- First reduction gear in a small toy drive, between the motor and the second wheel.
- It turns freely on a fixed 2.0 mm steel pin, between two post faces 7.6 mm apart. Axial positions count from the first face.
- Input: 8-tooth pinion, module 0.5, 20 degrees, profile shift +0.3, axis 11.04 mm away. It reaches in to 2.65 mm.
- Output: 36-tooth wheel, module 0.5, profile shift -0.3, axis 11.29 mm away, from 3.15 to 5.65 mm.
- About 1,800 rpm in both directions. When the drive's clutch slips, the output mesh carries about 3 N.
- Greased once, for life. It should run quietly.
- 100,000 a year.

The two centre distances fix the teeth. With module 0.5, 11 mm and 8 teeth leave 36 for the input side; 11.25 mm and 36 teeth leave 9 for the output. The remaining 0.04 mm is mesh play.

Both sets are one acetal injection moulding, so no joint has to carry the torque. Acetal runs quietly and slides well on steel.

Nine teeth would be badly undercut, so they get a shift of +0.3, and the 36 get -0.3 to suit their pinion. The small gear's root is 3.55 mm across, which leaves 0.7 mm round the 2.1 mm bore.

The wheel is 2.5 mm wide and the small gear 4.8 mm long, 7.3 mm in all, so 0.3 mm of end play remains. The output wheel meets the small gear over its full width. A ring recess, 0.9 mm deep in the wheel's face, thins the web to 1.6 mm and evens out the shrinkage.

CAD program (CadQuery, mm):

```python
"""Double gear. The wheel's outer face lies on z = 0, 0.15 mm in from the first post face when the end play is shared evenly, and the small gear under it, toward -z."""

import math
import cadquery as cq

PIN_D = 2
MODULE = 0.5
SHIFT = 0.3
BACKLASH = 0.06
WHEEL_T = 36
SMALL_T = 9
WHEEL_W = 2.5
SMALL_W = 4.8


def sin(degrees):
    return math.sin(math.radians(degrees))


def cos(degrees):
    return math.cos(math.radians(degrees))


def tan(degrees):
    return math.tan(math.radians(degrees))


def step(point, way, length):
    return point[0] + length * cos(way), point[1] + length * sin(way)


def teeth(count, shift, first=0, module=MODULE):
    """Involute teeth of 20 degrees; one stands at the angle first."""
    pitch = module * count / 2
    base, root, tip = pitch * cos(20), pitch + module * (shift - 1.25), pitch + module * (shift + 1)

    def half(r):
        roll = math.acos(base / max(r, base))
        return math.degrees((module * (math.pi / 2 + 2 * shift * tan(20)) - BACKLASH) / (2 * pitch) + tan(20) - math.radians(20) - math.tan(roll) + roll)

    radii = [max(base, root) + (tip - max(base, root)) * f for f in (0, 0.45, 1)]
    outline = cq.Workplane("XY").moveTo(*step((0, 0), first - half(root), root))
    for k in range(count):
        middle = first + 360 * k / count
        flanks = [[step((0, 0), middle + side * half(r), r) for r in radii] for side in (-1, 1)]
        feet = [step((0, 0), angle, root) for angle in (middle + half(root), middle + 360 / count - half(root))]
        if root < base:
            outline = outline.lineTo(*flanks[0][0])
        outline = outline.threePointArc(*flanks[0][1:])
        outline = outline.lineTo(*flanks[1][2]).threePointArc(flanks[1][1], flanks[1][0])
        if root < base:
            outline = outline.lineTo(*feet[0])
        if k < count - 1:
            outline = outline.lineTo(*feet[1])
    return outline.close()


module = MODULE
shift = SHIFT

gear = (
    teeth(WHEEL_T, -SHIFT, 180 / WHEEL_T)
    .extrude(-WHEEL_W)
    .union(teeth(SMALL_T, shift, module=module).extrude(-WHEEL_W - SMALL_W))
    .cut(cq.Workplane("XY").workplane(offset=-0.9).circle(6.8).circle(2.4).extrude(1))
    .cut(cq.Workplane("XY").cylinder(20, PIN_D / 2 + 0.05))
)

result = gear
```
